- Closes the magnetic circuit of a breaker's fast release, and its back serves as the upper runner for the arc.
- Datums: the plunger's axis and the yoke's front face. "Down" is toward the arc chute.
- Coil: 33.6 mm long and 14.6 mm across, 35 A. Its end is soldered inside the front leg; the fixed contact, a 1.2 mm copper strip, is soldered outside it. Current passes between them.
- Core: a 4.58 mm spigot, 2 mm long, pressed into the front leg.
- Plunger: 8 mm across, in a 9.4 mm sleeve that passes through the rear leg. Its gap starts at 0.42 T.
- Arc chute: the top plate lies 10.65 mm below the axis, from 9.3 to 29.3 mm behind the front face.
- With the contacts open, the moving arm's hub has a flat from 3.8 mm ahead and 8.9 up to 6.2 ahead and 5.5 up. Keep 5 mm of air.
- Case ledges 14.1 mm apart hold both edges.
- 300,000 a year.

One bent strip does three jobs here: it leads the flux, joins coil to contact, and guides the arc. DC01 steel is magnetically soft and bends well, so I stamp and bend it in a die, then copper-plate it.

The strip is 14 x 2 mm. As the plunger starts, 0.42 T over its 50 mm² makes 0.42 x 50 / 28 = 0.75 T in the back, well short of saturation. The legs stand 34 mm apart inside, 0.4 mm more than the coil.

The back's outer face lies 9.8 mm below the axis, 0.85 mm above the chute's top plate. As it is joined to the fixed contact, the arc's root can move onto it.

The front leg has a 4.5 mm hole, a press fit for the spigot. The rear leg has a 9.5 mm hole for the sleeve and rises 7 mm above the axis. The front leg rises only 4.5 mm: that leaves 5.6 mm to the open arm's hub, where 7 mm would leave 4.3.

The model, in CadQuery:

```python
"""Release yoke."""

import cadquery as cq

# release magnet
LONG = 38
THICK = 2
SLEEVE = 9.4
SPIGOT_D = 4.5

# release yoke: its back is the upper arc runner
RADIUS = 1
BACK = -8.8 - THICK / 2
Z = (-7, 7)

yoke = (
    cq.Workplane("XY", origin=(0, 0, Z[0]))
    .polyline([
        (-LONG, 7),
        (-LONG, BACK),
        (0, BACK),
        (0, 4.5),
        (-THICK, 4.5),
        (-THICK, BACK + THICK),
        (THICK - LONG, BACK + THICK),
        (THICK - LONG, 7),
    ])
    .close()
    .extrude(Z[1] - Z[0])
)
yoke = yoke.edges("|Z").edges(">>Y[1]").fillet(RADIUS)
yoke = yoke.edges("|Z").edges("<Y").fillet(RADIUS + THICK)

spigot_hole = cq.Workplane("YZ", origin=(-THICK, 0, 0)).circle(SPIGOT_D / 2).extrude(THICK)
sleeve_hole = cq.Workplane("YZ", origin=(-LONG, 0, 0)).circle((SLEEVE + 0.1) / 2).extrude(THICK)

result = yoke.cut(spigot_hole).cut(sleeve_hole)
```
